- Keeps a toothed belt from running off one side of its wheel.
- The wheel is aluminium with 72 teeth, 68 mm over the tips. On that side it has a step 58 mm across and 1 mm high, whose edge is staked over to hold this part.
- The belt's back runs at 70.5 mm diameter.
- Fixed posts stand 36.3 mm from the wheel's axis.
- Load: only the belt's edge brushing against it, at up to 135 rpm.
- Closed housing, dry, but parts may lie in store for months.
- 600 a year.

A flat ring does it. The load is a belt edge rubbing lightly, and 0.6 mm of DC01 steel stands that better than thin aluminium. It also leaves 0.4 mm of the wheel's step free, which is the metal that gets staked over the ring.

The outside is 71 mm. That covers the whole thickness of the belt, whose back runs at 70.5 mm, and still clears the posts by 0.8 mm. The bore is 58.1 mm, so the ring drops over the step without force and sits centred to 0.05 mm.

With no bends or holes, the ring is simply cut by laser. At 600 a year a stamping tool would not pay. Tumbling takes off the burr that would cut the belt, and zinc plating keeps rust away in store.

The part in CadQuery (millimetres):

```python
"""Wheel flange 71."""

import cadquery as cq

WHEEL_FLANGES = {72: (58, 71), 56: (44, 56), 48: (36, 48), 40: (30, 40), 60: (30, 40)}
FLANGE_SHEET = 0.6
FLANGE_PLAY = 0.1
HEAVY_WHEEL = 72


def wheel_flange(wheel):
    bore, outside = WHEEL_FLANGES[wheel]
    return (
        cq.Workplane("XY")
        .circle(outside / 2)
        .circle((bore + FLANGE_PLAY) / 2)
        .extrude(FLANGE_SHEET)
    )


result = wheel_flange(HEAVY_WHEEL)
```
